Three rotors of a spraying drone turn anticlockwise seen from above, and each has two folding blades that share up to 220 N of lift at about 3,700 rpm, for a torque of at most 10 N m. A blade swings 95° either way on an upright steel bush 10 mm across, 35 mm from the rotor's axis, in a space 8.8 mm high between washers 20 mm across; the hub's block ends 14.5 mm inward of the bush's axis. The next rotor of the same size stands 907 mm away, the air holds dust, sun and chemical mist, and 1,800 of these blades are made a year.

Room beside the next rotor allows a tip radius under 453 mm. I use 440, so the blade reaches 405 mm from its pivot. At this volume PA6-GF30 is moulded, parted along the camber and gated at the eye.

The blade weighs about 92 g, centred 0.20 m from the rotor's axis. At 3,700 rpm it pulls with 0.092 × 0.20 × 387² = 2.8 kN, which also holds it straight. A boss 19 mm across and 8.8 high takes that on the bush at 2,800 / (10.2 × 8.8) = 31 MPa. The 28 mm eye, 6.2 thick, clears the hub's block by 0.5 mm, and a blunt shank 27 mm wide leads the pull outward.

The chord is 70 mm near the root and 33 at the tip, and the pitch falls from about 17° to 9°. Sections are thickest at about 20 % of the chord. That stiffens the blade in torsion and keeps its mass forward, both against flutter, which still has to be tested.

The model, in build123d:

```python
"""Anticlockwise blade. The origin lies on the bush's axis, 35 mm from the rotor's, halfway up the boss; x runs out to the tip, and z is up."""

import functools
from build123d import *

BUSH_D = 10
BUSH_L = 10.5
BLADE_SPRING_H = 0.7
BLADE_EYE, BLADE_EYE_T, BLADE_BOSS = 28, 6.2, 19  # a boss round the bush bears 2.8 kN at 3,700 rpm
BLADE_WASHER = 0.5
BLADE_ROOT = BUSH_L - 2 * BLADE_WASHER - BLADE_SPRING_H
BLADE = [(6, 12, -12, 0, 0, 5.4, 5.2), (17, 13.5, -13.5, 0, 0, 5.9, 5.2), (35, 20, -19, 2, -4, 6.1, 4), (60, 24, -34, 3, -12, 6.2, 1.6), (90, 24, -46, 3, -18, 6.2, 0.9),
         (125, 23, -45, 3, -17, 6.2, 0.8), (170, 22, -42, 3, -14, 6.1, 0.8), (225, 21, -37, 3, -11, 5.8, 0.8), (285, 19, -31, 3, -7, 4.6, 0.8), (345, 18, -24, 3, -4, 3.2, 0.8),
         (405, 16, -17, 3, -2, 2, 0.8)]
AEROFOIL = [(0, 0), (0.06, 0.65), (0.16, 1), (0.32, 0.9), (0.55, 0.4), (0.8, 0.1), (1, 0)]


def camber(row, u):
    """A point on a section's middle line, from u = 0 at the leading edge to 1 at the trailing edge."""
    x, lead, trail, lead_z, trail_z = row[:5]
    arch = 0.04 * (lead - trail) * min(max(x - BLADE[1][0], 0) / 50, 1)
    return Vector(x, lead + (trail - lead) * u, lead_z + (trail_z - lead_z) * u + 4 * arch * u * (1 - u))


def aerofoil(row):
    thick, land = row[5:]
    top, under = ([camber(row, u) + Vector(0, 0, side * (land + (thick - land) * t) / 2) for u, t in AEROFOIL] for side in (1, -1))
    shares = [u for u, _ in AEROFOIL]
    return Wire([Edge.make_spline(top, parameters=shares), Edge.make_line(top[-1], under[-1]), Edge.make_spline(under, parameters=shares), Edge.make_line(under[0], top[0])])


@functools.cache
def make_blade_ccw():
    with BuildPart() as blade:
        add(Solid.make_loft([aerofoil(row) for row in BLADE]))
        Cylinder(BLADE_EYE / 2, BLADE_EYE_T)
        Cylinder(BLADE_BOSS / 2, BLADE_ROOT)
        Hole(BUSH_D / 2 + 0.1)
    return blade.part


result = make_blade_ccw()
```
